A retracting pocket mirror hangs by a 0.8 mm cord, and this piece joins the cord's outer end to a split ring. It also stops the cord at the reel's eyelet, which has a 1.6 mm bore, a 4.4 mm flange and a trumpet mouth of 0.9 mm radius. Take the eyelet's outer face as datum and the cord's axis as centre line. The cord ends in a 2.2 mm knot, tied after threading. The ring is 22 mm across; its two turns together measure 1.4 × 2.2 mm, and it must swing freely. A cover overhangs the first 6.5 mm, 5.5 mm from the axis. The worst load is a 50 N tug along the cord, and at rest the reel pulls with about 0.6 N. It gets wet at times. We need 50,000 a year.

The stop rubs on cord, ring and eyelet, so I mould it in acetal, which is tough and slides well. The mould parts along the cord's axis, and a side pin forms the cord's hole.

The body is 5 mm across, far too big for the eyelet, and a 0.4 mm nose centres it in the trumpet mouth. The cord enters by a 1 mm hole. Its knot is pulled into a 2.6 mm pocket, open to one side so that it can be tied outside.

The pocket leaves about 10 mm² of section. A 50 N tug gives 5 MPa there, and the off-centre pull roughly doubles it, which is low for acetal. The knot's own strength remains to be tested.

The eye is 3.4 mm, so both turns of the ring pass, with rounded edges. It stands 6.5 mm out, in line with the pull, with a 1.9 mm wall. Its outer radius of 3.6 mm clears the cover however the stop twists.

The model, in FreeCAD:

```python
"""End stop. x = 0 is the eyelet's face, in whose mouth the nose seats."""

import math

import FreeCAD as App
import Part
from FreeCAD import Vector

DRAFT = 1
EYELET_BORE = 1.6
EYELET_MOUTH = 0.9
CORD_HOLE = 1
STOP_D, STOP_L, STOP_NOSE, POCKET_D, POCKET_X = 5, 4.4, 0.4, 2.6, 2.6
EYE_D, EYE_WALL, EYE_T, EYE_ROUND, EYE_X = 3.4, 1.9, 3, 0.5, 6.5  # the eye takes both turns of a stock split ring


def knot_pocket():
    return Part.makeCone(
        POCKET_D / 2,
        POCKET_D / 2 + STOP_D * math.tan(math.radians(DRAFT)),
        STOP_D,
        Vector(POCKET_X, 0, -POCKET_D / 2),
    )


r, mouth = STOP_D / 2, EYELET_BORE / 2 + EYELET_MOUTH * (2 - 2**0.5)
profile = Part.makePolygon([
    Vector(-STOP_NOSE, 0, 0),
    Vector(STOP_L, 0, 0),
    Vector(STOP_L, (EYE_T - EYE_ROUND) / 2, 0),
    Vector(STOP_L - 1, r, 0),
    Vector(r - mouth, r, 0),
    Vector(-STOP_NOSE, mouth - STOP_NOSE, 0),
    Vector(-STOP_NOSE, 0, 0),
])
body = Part.Face(profile).revolve(Vector(0, 0, 0), Vector(1, 0, 0), 360)

eye_base = Vector(EYE_X, 0, -EYE_T / 2)
eye = Part.makeCylinder(EYE_D / 2 + EYE_WALL, EYE_T, eye_base).cut(
    Part.makeCylinder(EYE_D / 2, EYE_T, eye_base)
)
eye = eye.makeFillet(EYE_ROUND, [e for e in eye.Edges if isinstance(e.Curve, Part.Circle)])

cord_hole = Part.makeCylinder(CORD_HOLE / 2, STOP_L, Vector(POCKET_X, 0, 0), Vector(-1, 0, 0))
stop = body.fuse(eye).cut(knot_pocket()).cut(cord_hole).removeSplitter()

result = stop
Part.show(result)
```
